A press unit slides up and down between two upright guide bars. When it pushes on the work, it is thrown back, and this part catches the bar's work-side face. There is one at each edge of the slide.

Measure across from the slide's middle. The slide is 60 mm thick and 570 mm high, and its edge is at 188 mm. The guide bar lies from 200 to 250 mm, and a column's face follows at 250. A round flange on the slide reaches out to 155. A bronze liner, 340 x 40 x 9.5 mm, must sit at 220 mm. It has two M8 screws 260 mm apart and a grease hole midway for an M8 nipple. A matching plate lies on the slide's far side, and bolts can only be turned from there.

Load: 76 kN at the liner, away from the slide. 80 a year.

The liner's force tries to peel this plate off the slide, so the bolts and the plate's bending decide the sizes.

The plate reaches from 158 to 240 mm. That clears the round flange by 3 mm and the column by 10. It is 82 mm wide, as high as the slide, and 25 mm thick.

Six M16 bolts stand in a row at 174 mm, 100 mm apart. Levering about the inner edge, they take 76 x 62 / 16 / 6 = 49 kN each, well within a 10.9 bolt. Bending along that row is 76,000 x 46 / 49,400 mm³ = 71 MPa, with the holes taken off.

The bolts come from the far side, so these holes are tapped and no nut has to be held on the work side. The liner's two screws and the nipple share one M8 thread size. The plate is S355, laser-cut, then drilled and tapped in a jig.

CAD program (build123d, mm):

```python
"""Inner gib."""

from collections import namedtuple
from build123d import *

Section = namedtuple("Section", "w h wall")
LINER_W = 40
LINER_T = 9.5
LINER_SCREWS = 260
LINER_SHIM = 2
COLUMN = Section(250, 200, 8)
COLUMN_Y = (-350, 350, 2250)
GUIDE = (40, 50)
GUIDE_PLAY = 1
GUIDE_Y = COLUMN_Y[1] - COLUMN.h / 2 - GUIDE[1]
SLIDE = (2 * (GUIDE_Y - LINER_T - LINER_SHIM) - GUIDE_PLAY, 570, 60)
GIB_W, GIB_T, GIB_BOLT_Y, GIB_BOLT_PITCH = 82, 25, 174, 100
GIB_Y = GUIDE_Y + LINER_W - GIB_W / 2


def pair(w, v=0):
    return [(-w / 2, v), (w / 2, v)]


def slab(w, h, t, at=(0, 0), z=0, corner=0, mode=Mode.ADD):
    with BuildSketch(Plane.XY.offset(z)) as outline:
        with Locations(at):
            RectangleRounded(w, h, corner) if corner else Rectangle(w, h)
    extrude(outline.sketch, t, mode=mode)


def holes(d, spots, plane=Plane.XY, depth=100):
    with BuildSketch(plane) as circles:
        with Locations(*spots):
            Circle(d / 2)
    extrude(circles.sketch, depth, mode=Mode.SUBTRACT)


def liner_holes(v=0):
    """Two screws, and the grease nipple between them."""
    return [*pair(LINER_SCREWS, v), (0, v)]


GIB_BOLTS = [(k - 2.5) * GIB_BOLT_PITCH for k in range(6)]


def gib(bolt_hole):
    """The origin is in the middle of the face that lies on the slide, GIB_Y (199) from the slide's middle; +x points to the column."""
    slab(GIB_W, SLIDE[1], GIB_T, corner=5)
    holes(bolt_hole, [(GIB_BOLT_Y - GIB_Y, z) for z in GIB_BOLTS])
    holes(8, [((GIB_W - LINER_W) / 2, z) for z, _ in liner_holes()])


with BuildPart() as plate:
    gib(16)

result = plate.part
```
